A load port's door has to line up with the door of a 300 mm wafer carrier before it unlocks it. Two pins on the port door do this by entering the carrier door's standard holes, made for 9 mm pins.

The port door is a 20 mm aluminium plate with 6 mm reamed holes for the pins. Measured from its front face, the rotating latch keys stand 10 proud, and the pins must engage before them. The carrier approaches at 50 mm/s and may be slightly out of line.

Side loads are only a few newtons, but the pins rub on plastic at every docking, in clean air next to wafers. They must not work loose. 40 a year.

The pin has to guide first and then locate. Its head is 9 mm across, as the carrier's holes require, and stands 11 mm proud, so it enters 1 mm before the latch keys. A 3 mm radius round the nose leads it in when the carrier is out of line.

The shank is 6.02 mm in a 6 mm reamed hole, a light press that holds it without a screw or glue. It is 10 mm long, half the door's thickness. The last millimetre tapers to 5 mm so that it starts straight. The shoulder under the head stops against the door's face and fixes the height.

Stainless steel 303 turns freely from bar. It needs no plating that could wear off beside wafers, and passivation is enough.

The part in CadQuery (millimetres):

```python
"""Door pin."""

import cadquery as cq


def make_door_pin():
    return (
        cq.Workplane("XZ")
        .moveTo(0, -10)
        .lineTo(2.5, -10)
        .lineTo(3.01, -9)
        .lineTo(3.01, 0)
        .lineTo(4.5, 0)
        .lineTo(4.5, 11 - 3)
        .tangentArcPoint((4.5 - 3, 11), relative=False)
        .lineTo(0, 11)
        .close()
        .revolve(360, (0, 0, 0), (0, 1, 0))
    )


result = make_door_pin()
```
